This part holds a robot wheel's fixed axle up in its aluminium carrier, which moves 10 mm up and down. The axle is 16 mm across with flats 14 mm apart, has an 8 mm bore for a cable, and lies in a channel with its lower flat 0.5 mm proud of the carrier's underside, where two M8 threads stand 16 mm to each side of it. The carrier grips 22 mm of its length, a threshold pushes the tyre up with 570 N at 71 mm outboard of the grip's middle, and 600 are needed a year.

The tyre's load tips the axle in its channel with 570 x 71 = 40 N m, and the clamp must hold it flat. A plain bar across the flat does that: 50 x 20 x 10 mm, with two 9 mm holes 32 mm apart. It is sawn from bright C45 flat, drilled and zinc plated. As the axle stands proud, the bar bears on it and not on the carrier.

The tightening is the real choice. At 8 N m each M8 screw pulls about 5 kN. Together they hold 10 kN x 10 mm = 100 N m against tipping, and bend the bar to about 210 MPa. The 24 N m usual for M8 would treble that, bend the bar and press hard on a hollow axle. So the screws are drawn up evenly to 8 N m, with thread lock.

CAD program (build123d, mm):

```python
"""Clamp cap."""

from build123d import *

CLEAR = {3: 3.4, 4: 4.5, 5: 5.5, 6: 6.6, 8: 9}  # clearance holes
CLAMP_W = 20
CLAMP_L = 50
CLAMP_T = 10
CLAMP_SCREWS = 32
HIGH = (Align.CENTER, Align.CENTER, Align.MAX)


def pair(across, along, at=(0, 0)):
    return [(at[0] + i * across / 2, at[1] + i * along / 2) for i in (-1, 1)]


with BuildPart() as cap:
    Box(CLAMP_W, CLAMP_L, CLAMP_T, align=HIGH)
    with Locations(*pair(0, CLAMP_SCREWS)):
        Hole(CLEAR[8] / 2)

result = cap.part
```
